- Joins the two front legs of a stone saw's base and carries both hinges of its lifting table.
- Datum: mid-width, floor level, and the vertical face that the hinges bolt to.
- Legs: inner faces at x = ±2,270; welded.
- Hinges: at x = ±785, each with four M12 bolts on a 136 x 84 pattern, centred 215 above the floor, through a 20 mm base.
- Ties, 120 wide and 200 high, butt on from behind at x = ±785, 120 behind the hinge face and centred 200 above the floor.
- Feet reach up to 100 above the floor at x = ±785. Corner gussets, 80 wide, stand on the last 300 at each end.
- The lowered table leaves room up to 305 above the floor. At each hinge a 40 wide arm hangs from it over the beam's front upper edge: its underside slopes from 305 high, 16 behind the hinge face, to 289 at that face.
- Two hose connectors with M6 studs on the hinge face: x 1,830 at height 262, and x 1,690 at 215.
- Load: each hinge pulls forward with up to 50 kN.
- Wet with slurry. 120 a year.

The beam fills the height between the feet and the table: 200 mm, from 100 to 300 above the floor. That leaves 5 mm under the table. The hinge arms come closer: the tube's rounded edge, 24 mm in radius, clears them by 2 mm, where a square edge would hit them. With the ties 120 behind the hinge face, a 120 x 200 rectangular tube closes the gap without any packing.

The hinge bolts settle the wall. Nobody can reach a nut inside a tube 4.5 m long, so the bolts need threads in the wall itself. A 12 mm wall gives M12 one diameter of thread. Each bolt sees 50 / 4 = 12.5 kN, about 150 MPa on its 84 mm² stress area. The ties sit directly behind the hinges, so the pull passes through the section there and doesn't bend the long span.

S235 tube, sawn square to 4,540, welds readily to the legs. The hinge holes and the two M6 holes are drilled and tapped in the front wall. A 6.6 mm hole in the underside lets the air out while the ends are welded shut.

The part in CadQuery (millimetres):

```python
"""Front beam. Its origin is the middle of the tube, 60 behind the hinge face and 200 above the floor."""

import cadquery as cq

SIDES = (-1, 1)
VENT = 6.6  # lets the air out of a welded tube

WALL_X = 2370
LEG = 200
INNER_FOOT_X = 785
CROSS_W = 120
CROSS_H = 200
CROSS_WALL = 12
CROSS_Z = 200
CROSS_HALF = WALL_X - LEG / 2
HINGE_Z = 215
HINGE_BOLTS = [(x, z) for x in (-68, 68) for z in (-42, 42)]
BEAM_TEES = [(1830, 262), (1690, 215)]


def tube(w, h, wall, length):
    """A cold-formed hollow section along x."""
    outside = cq.Workplane("XY").box(length, w, h).edges("|X").fillet(2 * wall)
    inside = cq.Workplane("XY").box(length, w - 2 * wall, h - 2 * wall).edges("|X").fillet(wall)
    return outside.cut(inside)


def vented_tube(w, h, wall, length):
    """Along x, with a vent in its underside."""
    vent = cq.Workplane("XY", origin=(0, 0, -h / 2)).circle(VENT / 2).extrude(wall)
    return tube(w, h, wall, length).cut(vent)


hinge_holes = [
    (side * INNER_FOOT_X + x, HINGE_Z - CROSS_Z + z) for side in SIDES for x, z in HINGE_BOLTS
]
tee_holes = [(x, z - CROSS_Z) for x, z in BEAM_TEES]

beam = (
    vented_tube(CROSS_W, CROSS_H, CROSS_WALL, 2 * CROSS_HALF)
    .copyWorkplane(cq.Workplane("XZ", origin=(0, -CROSS_W / 2, 0)))
    .pushPoints(hinge_holes)
    .hole(12, CROSS_WALL)
    .copyWorkplane(cq.Workplane("XZ", origin=(0, -CROSS_W / 2, 0)))
    .pushPoints(tee_holes)
    .hole(6, CROSS_WALL)
)

result = beam
```
